In a compact servo, this wheel takes 1.14 N m at stall to the pinion that turns the output. Heights are from the gear deck.

It is driven by a steel pinion, 11 teeth, module 0.3, 20 degrees, shift +0.4, at 8.55 mm between centres, with teeth from 6.73 to 9.53 mm. The ratio needed is 46:11. It sits on its own pinion's toothed stub, which points up from 7.04 to 9.54 mm: 11 teeth, module 0.5, shift +0.4, turned to 5.92 mm over the tips, with the full teeth below as a shoulder. That stub's end runs against a bush flange at 9.6 mm, and the wheel itself shouldn't rub there. The output shaft leaves a radius of 7.2 mm, and less at its foot, where a 0.5 mm fillet rises from 6.8 to 7.3 mm. Within the end play the shaft can lift by 0.1 mm and this wheel can sink by 0.09 mm. Other gears turn just below, up to 6.8 mm.

Loads reverse constantly, in grease. We need 3,000 a year.

The teeth carry 1.14 N m / 6.9 mm = 165 N at module 0.3, so face width matters. I take 2.4 mm, from the stub's shoulder at 7.04 up to 9.44 mm. That leaves the stub 0.1 mm proud as the upper thrust face, and 0.24 mm over the gears below.

Forty-six teeth with a shift of -0.4 suit the standard centre distance. The tips come to 14.16 mm across, which passes the straight part of the output shaft by 0.12 mm, so the wheel has to run true. At the shaft's fillet square tips leave a gap of only 0.05 mm, and with the wheel sunk and the shaft lifted they run 0.16 mm into the fillet. So the tips have a bevel of 0.25 mm at 45 degrees on the lower face, which leaves 0.03 mm even then, at the bevel's lower corner. It is turned on the blank, deeper by what grinding takes off that face. It narrows the teeth to 2.15 mm at the tips, but not at the root.

The hole is broached to the stub's 11 teeth, 5.9 mm at its largest. Teeth take the reversing torque, and 0.02 mm of interference over the tips holds the wheel in place. A chamfer on the face toward the shoulder guides the stub in.

It is 16MnCr5, turned, broached, hobbed, case-hardened and then ground flat.

The model, in CadQuery:

```python
"""Third wheel, drawn upside down: z = 0 is its upper face, 9.44 mm above the gear deck, and +z points down to the deck."""

import math
import cadquery as cq

EDGE = 0.2  # chamfer at the hole's mouth
TIP_BEVEL = 0.25  # on the lower face, to clear the fillet at the output shaft's foot


class Gear:
    def __init__(self, module, teeth, shift, topped=0):
        self.module, self.teeth, self.shift, self.topped = module, teeth, shift, topped


THIRD_WHEEL = Gear(0.3, 46, -0.4)
THIRD_PINION = Gear(0.5, 11, 0.4, 0.1)
PRESSURE_ANGLE, BACKLASH = 20, 0.015
STUB = {THIRD_PINION: (5.1, 5.9)}  # least and largest diameter of the hole
THIRD_FACE = 2.4


def polar(r, degrees):
    return cq.Vector(r * math.cos(math.radians(degrees)), r * math.sin(math.radians(degrees)), 0)


def tip_d(gear):
    return gear.module * (gear.teeth + 2 + 2 * gear.shift - 2 * gear.topped)


def root_d(gear):
    return gear.module * (gear.teeth - 2.5 + 2 * gear.shift)


def half_tooth(gear, r, backlash):
    """Half the angle that an involute tooth fills at radius r, in degrees."""
    alpha, pitch_r = math.radians(PRESSURE_ANGLE), gear.module * gear.teeth / 2
    thickness = gear.module * (math.pi / 2 + 2 * gear.shift * math.tan(alpha)) - backlash
    roll = math.acos(min(pitch_r * math.cos(alpha) / r, 1))
    return math.degrees(thickness / (2 * pitch_r) + math.tan(alpha) - alpha - math.tan(roll) + roll)


def toothed(gear, hole=False):
    """A gear's outline with a tooth on +x; or the hole in a wheel that takes this pinion's stub."""
    pitch = 360 / gear.teeth
    inner, outer = (d / 2 for d in (STUB[gear] if hole else (root_d(gear), tip_d(gear))))
    start = inner if hole else inner + 0.4 * gear.module
    flank = [(r, half_tooth(gear, r, 0 if hole else BACKLASH)) for r in (start + (outer - start) * k / 4 for k in range(5))]
    foot = flank[0][1] if hole else pitch / 2 - 0.06 * pitch
    edges = [cq.Edge.makeThreePointArc(*(polar(outer, k * flank[-1][1]) for k in (-1, 0, 1))),
             cq.Edge.makeThreePointArc(*(polar(inner, a) for a in (foot, pitch / 2, pitch - foot)))]
    for side in (-1, 1):
        edges.append(cq.Edge.makeSpline([polar(r, side * a) for r, a in flank]))
        if not hole:
            edges.append(cq.Edge.makeTangentArc(polar(inner, side * foot), polar(1, side * (foot - 90)), polar(start, side * flank[0][1])))
    return cq.Wire.assembleEdges(
        [edge.rotate(cq.Vector(0, 0, 0), cq.Vector(0, 0, 1), k * pitch) for k in range(gear.teeth) for edge in edges])


def countersink(d, size):
    """The cone, from z = 0 downward, that gives a hole of that diameter its lead-in."""
    r = d / 2 + size
    return cq.Workplane(obj=cq.Solid.makeCone(0, r, r, pnt=cq.Vector(0, 0, -r)))


gear = THIRD_WHEEL
face = THIRD_FACE
pinion_gear = THIRD_PINION
tip_r = tip_d(gear) / 2

# what the bevel takes off the tips
bevel = (
    cq.Workplane("XZ")
    .polyline([(tip_r - 2 * TIP_BEVEL, face + TIP_BEVEL), (tip_r + TIP_BEVEL, face - 2 * TIP_BEVEL),
               (tip_r + TIP_BEVEL, face + TIP_BEVEL)])
    .close()
    .revolve(360, (0, 0, 0), (0, 1, 0))
)

result = (
    cq.Workplane("XY")
    .add([toothed(gear), toothed(pinion_gear, hole=True)])
    .toPending()
    .extrude(face)
    .cut(bevel)
    .cut(countersink(STUB[pinion_gear][0], EDGE).translate((0, 0, face)))
)
```
